Inside a pool robot's filter cartridge, a mesh bag has to be held up in a straight ridge, under chlorinated water and while the owner rinses it. The part stands in two upright sockets, 3.1 mm in bore, 16.5 mm deep and 255 mm apart, and measured from their bottoms the ridge must be carried at 109 mm, with nothing above 110 mm, as the pump hangs close over the cloth. Dirt clinging to the cloth can hang 5 N on the middle of the ridge; the part must come out by hand, mustn't chafe the mesh, and is needed 40,000 times a year.

A single 3 mm wire fits the sockets and does the whole job: two legs and a straight top, with no joint to catch the cloth. Its centre line runs 107.5 mm above the socket bottoms, so its upper side carries the ridge at 109 mm.

As a plain beam over 255 mm, 5 N in the middle gives 5 × 255 / 4 = 319 N mm. On the wire's 2.65 mm³ that is 120 MPa, and the top sags about 2 mm. That is safe for drawn stainless wire and hardly shows in the bag.

I choose 316 for the chlorine. The two corners are bent to a 9 mm radius, which spares the mesh and suits a wire former. The legs are bent slightly past square, so they spring against the sockets and stay put, yet pull out by hand. The program draws them square, as they stand in the sockets; the wire former's drawing must show each leg bent 2° past square, which brings the free ends about 7 mm closer together.

The part in FreeCAD (millimetres):

```python
"""Bag hoop."""

import math

import FreeCAD as App
import Part
from FreeCAD import Vector

SEAT_Z = 50
RIDGE_Z = 163
HOOP_D = 3
HOOP_Y = 127.5
HOOP_BEND = 9
FLANGE_Z = SEAT_Z + 2.5
HOOP_FOOT = FLANGE_Z + 3


def make_hoop():
    """Its legs are sprung into the sockets, whose bottoms are at Z = 55.5, and the bag holds it down. Drawn as fitted, with the legs square."""
    y = HOOP_Y - HOOP_BEND
    z = RIDGE_Z - HOOP_BEND
    d = HOOP_BEND * math.sqrt(0.5)

    path = Part.Wire([
        Part.LineSegment(Vector(0, -HOOP_Y, HOOP_FOOT), Vector(0, -HOOP_Y, z)).toShape(),
        Part.Arc(Vector(0, -HOOP_Y, z), Vector(0, -y - d, z + d), Vector(0, -y, RIDGE_Z)).toShape(),
        Part.LineSegment(Vector(0, -y, RIDGE_Z), Vector(0, y, RIDGE_Z)).toShape(),
        Part.Arc(Vector(0, y, RIDGE_Z), Vector(0, y + d, z + d), Vector(0, HOOP_Y, z)).toShape(),
        Part.LineSegment(Vector(0, HOOP_Y, z), Vector(0, HOOP_Y, HOOP_FOOT)).toShape(),
    ])
    profile = Part.Wire(Part.makeCircle(HOOP_D / 2, Vector(0, -HOOP_Y, HOOP_FOOT), Vector(0, 0, 1)))
    return path.makePipeShell([profile], True, False)


result = make_hoop()
Part.show(result)
```
